- Breaks open termite mud tubes and injects water-thin pesticide at 3 bar.
- Held in a block: 3.1 mm bore, sealed by an O-ring for a 3 mm shaft and gripped by a side screw. Its rear end stops 11 mm behind the bore's front end and passes the O-ring on its way in.
- The tip must stand at least 75 mm ahead of the bore's front end.
- The block rolls 45° each way about an axis parallel to the bore and 19 mm from it. This roll alone should sweep the tip across a strip at least 35 mm wide.
- Loads: 5 N along the tip, and up to 5 N sideways when it twists in the mud.
- Supply hose bore: 2.5 mm.
- 20 a year.

A straight tube would sweep only 2 × 19 × sin 45° = 27 mm. One bend of 16°, turned away from the roll axis, carries the tip about 30 mm from it, and the strip grows to 42 mm.

I use hard-drawn 304 needle tube, 3 mm outside with a 0.5 mm wall. The 2 mm bore is near the hose's, and the outside fits the O-ring as drawn. A sideways 5 N at the tip, 87 mm from the block, gives 5 × 87 / 2.13 = 204 MPa. Soft tube would be at its yield there; hard-drawn tube has a margin.

The shank is 57.5 mm long, the bend has a 12 mm radius, and 39 mm of straight tube follows. The point is ground to a 30° bevel, like a needle's, so it cuts into the mud. The rear end has a 0.3 mm chamfer, which keeps it from cutting the O-ring on the way in.

The part in CadQuery (millimetres):

```python
"""Probe. The origin is on the tube's axis at its front end, and the ground point lies 1.5 below it.
The tube runs back along +x, then bends toward +z; the front end of the block's bore comes 11 short of the shank's rear end."""

import math
import cadquery as cq

EDGE = 0.3  # lead-in chamfer
PROBE_D = 3
PROBE_WALL = 0.5
PROBE_SHANK = 57.5
PROBE_TIP = 39
PROBE_BEND = 16
PROBE_BEND_R = 12
PROBE_BEVEL = 30


def polar(radius, angle, centre=(0, 0)):
    return centre[0] + radius * math.cos(math.radians(angle)), centre[1] + radius * math.sin(math.radians(angle))


PROBE_KNEE = polar(PROBE_BEND_R, PROBE_BEND - 90, (PROBE_TIP, PROBE_BEND_R))
PROBE_HEEL = polar(PROBE_SHANK, PROBE_BEND, PROBE_KNEE)

path = (
    cq.Workplane("XZ")
    .moveTo(0, 0)
    .lineTo(PROBE_TIP, 0)
    .threePointArc(polar(PROBE_BEND_R, PROBE_BEND / 2 - 90, (PROBE_TIP, PROBE_BEND_R)), PROBE_KNEE)
    .lineTo(*PROBE_HEEL)
)
probe = (
    cq.Workplane("YZ")
    .circle(PROBE_D / 2)
    .circle(PROBE_D / 2 - PROBE_WALL)
    .sweep(path)
    .faces(">X")
    .edges(cq.selectors.RadiusNthSelector(-1))
    .chamfer(EDGE)
)

low = -PROBE_D / 2
bevel = (
    cq.Workplane("XZ")
    .polyline([(0, low), polar(3 * PROBE_D, PROBE_BEVEL, (0, low)), (0, PROBE_D)])
    .close()
    .extrude(PROBE_D, both=True)
)

result = probe.cut(bevel)
```
